At one end of a carriage beam, two equal plates, above and below, hold a belt idler and link the beam to a short stub. Datum: the idler's axis; Y points from beam to stub.
- The beam ends at Y -69, the stub begins at Y 73. Both have M8 slots at X ±22.5.
- The idler's axle has M10 bolts and must shift from Y -3 to +7 to tension the belt.
- Ball blocks come to Y -107.5, between X 0 and 45, and need 16 mm more for overrun.
- The carriage's side plate, X 65 to 80, stops at Y -94 on a rubber buffer 25 mm long with an M6 stud.
- A cover is held at X 85 by M5 screws at Y -40 and 60.
- The pair carries 1.3 kN vertically across the gap.
- 40 plates a year.

Two limits on the beam side shape the outline. Near the ball blocks the edge stands at Y -91, which leaves them 16.5 mm. Beyond X 48 it steps back to Y -69, so the buffer's tip is exactly where the side plate must stop.

The plate is 12 mm 6061-T6, laser-cut, then drilled and slotted. The screw rows at Y -80 and +85 are 165 mm apart. Each plate takes 650 N and bends with 650 x 82.5 = 54 N m; the weakest row has 77 mm of metal left, so the stress is about 29 MPa.

The axle's slot is 11 mm wide and 21 mm long. An M6 jack screw pushes the axle from the beam side. A notch 18 mm wide brings its thread in to Y -32, so it is 23.5 mm long, up to the slot's end at Y -8.5, instead of 82.5. Cover and buffer threads sit in the edges.

The part in FreeCAD (millimetres):

```python
"""Cross idler plate."""

import math
import FreeCAD as App
import Part
from FreeCAD import Vector

UP = Vector(0, 0, 1)
RIGHT = Vector(1, 0, 0)
NEAR = Vector(0, -1, 0)
PITCH = {4: 0.7, 5: 0.8, 6: 1, 8: 1.25, 10: 1.5, 12: 1.75, 14: 2, 16: 2}
CLEARANCE = {5: 5.5, 6: 6.6, 8: 9, 10: 11, 12: 13.5, 16: 17.5}
DRILL_POINT = 118


def clear(m, at, way, depth):
    return "drill", CLEARANCE[m], at, way, depth, 0


def tapped(m, at, way, depth):
    return "tap", m, at, way, depth, PITCH[m]


def blind(m, at, way, depth):
    return "blind", m, at, way, depth, PITCH[m]


def grid(xs, ys, zs):
    return [Vector(x, y, z) for x in xs for y in ys for z in zs]


def pair(half, middle=0):
    return middle + half, middle - half


SLOT_Y = 22.5
ROLLER_OUT = 38
Y_REACH = 400
BIG_OD = 122
BELT_BACK = 4
BELT_R = BIG_OD / 2 + BELT_BACK
HOUSING_T = 12
TAKE_UP_W = CLEARANCE[10]  # the slot's width
TRUCK_T = 15
CORES = pair(SLOT_Y)
COLUMN_Y = 755
LIFT_BEAM_L = 1030
CROSS_WHEEL_Y = 584
LIFT_STUB_L = 45
LIFT_TRUCK_Y = COLUMN_Y - ROLLER_OUT - TRUCK_T
SIDE_T, SIDE_L, CROSS_BUFFER, CROSS_GIVE = 15, 180, (25, 25), 16.5  # at the buffers' tips the ball blocks are 16.5 from the plates
BLOCK = (44, 75, 30)
BLOCK_Y = 39
CROSS_EDGE = Y_REACH + BLOCK_Y + BLOCK[1] / 2 + CROSS_GIVE - CROSS_WHEEL_Y
CROSS_STEP = Y_REACH + SIDE_L / 2 + CROSS_BUFFER[1] - CROSS_WHEEL_Y
CROSS_LEFT, CROSS_STEP_X, CROSS_RIGHT, CROSS_END, CROSS_COVER_Y = -65, 48, 85, 96, (-40, 60)
CROSS_PLATE = [(CROSS_STEP_X, CROSS_EDGE), (CROSS_STEP_X, CROSS_STEP), (CROSS_RIGHT, CROSS_STEP), (CROSS_RIGHT, CROSS_END), (CROSS_LEFT, CROSS_END), (CROSS_LEFT, CROSS_EDGE)]
CROSS_TAKE_UP, CROSS_JACK_REACH, CROSS_JACK_WAY = (-3, 7), 32, 9
CROSS_IDLER_PLATE = CROSS_PLATE + [(-CROSS_JACK_WAY, CROSS_EDGE), (-CROSS_JACK_WAY, -CROSS_JACK_REACH), (CROSS_JACK_WAY, -CROSS_JACK_REACH), (CROSS_JACK_WAY, CROSS_EDGE)]
CROSS_JACK = tapped(6, [Vector(0, -CROSS_JACK_REACH, HOUSING_T / 2)], NEAR, CROSS_JACK_REACH + CROSS_TAKE_UP[0])
CROSS_BEAM_SCREWS = clear(8, grid(CORES, [LIFT_BEAM_L / 2 - 11 - CROSS_WHEEL_Y], [HOUSING_T]), UP, HOUSING_T)
CROSS_STUB_SCREWS = clear(8, grid(CORES, [LIFT_TRUCK_Y - LIFT_STUB_L + 12 - CROSS_WHEEL_Y], [HOUSING_T]), UP, HOUSING_T)
CROSS_COVER_THREADS = blind(5, grid([CROSS_RIGHT], CROSS_COVER_Y, [HOUSING_T / 2]), RIGHT, 10)
CROSS_BUFFER_THREAD = blind(6, [Vector(BELT_R + SIDE_T / 2, CROSS_STEP, HOUSING_T / 2)], NEAR, 14)


def drill(piece, *tables):
    """Cuts tables of holes in the piece. Threads are plain, at their major diameter."""
    for kind, d, at, way, depth, pitch in tables:
        into = way * -1
        for mouth in at:
            piece = piece.cut(Part.makeCylinder(d / 2, depth, mouth, into))
            if kind == "blind":
                r, pilot = tap_drill(d, pitch) / 2, pilot_depth(depth, pitch)
                piece = piece.cut(Part.makeCylinder(r, pilot, mouth, into))
                point = r / math.tan(math.radians(DRILL_POINT / 2))
                piece = piece.cut(Part.makeCone(r, 0, point, mouth + into * pilot, into))
    return piece


def tap_drill(d, pitch):
    return math.ceil((d - pitch) * 10 - 0.01) / 10


def pilot_depth(depth, pitch):
    return depth + 3 * pitch


def slab(outline, t):
    points = [Vector(x, y, 0) for x, y in outline]
    return Part.Face(Part.makePolygon(points + points[:1])).extrude(UP * t)


def take_up_slot(t, ends):
    """An idler's slot along y, for an axle that travels between the ends."""
    r = TAKE_UP_W / 2
    low, high = ends
    a, b = Vector(r, low, 0), Vector(r, high, 0)
    c, d = Vector(-r, high, 0), Vector(-r, low, 0)
    wire = Part.Wire([
        Part.LineSegment(a, b).toShape(),
        Part.Arc(b, Vector(0, high + r, 0), c).toShape(),
        Part.LineSegment(c, d).toShape(),
        Part.Arc(d, Vector(0, low - r, 0), a).toShape(),
    ])
    return Part.Face(wire).extrude(UP * t)


plate = slab(CROSS_IDLER_PLATE, HOUSING_T)
plate = plate.cut(take_up_slot(HOUSING_T, CROSS_TAKE_UP))
plate = drill(plate, CROSS_BEAM_SCREWS, CROSS_STUB_SCREWS, CROSS_COVER_THREADS, CROSS_BUFFER_THREAD, CROSS_JACK)

result = plate
Part.show(result)
```
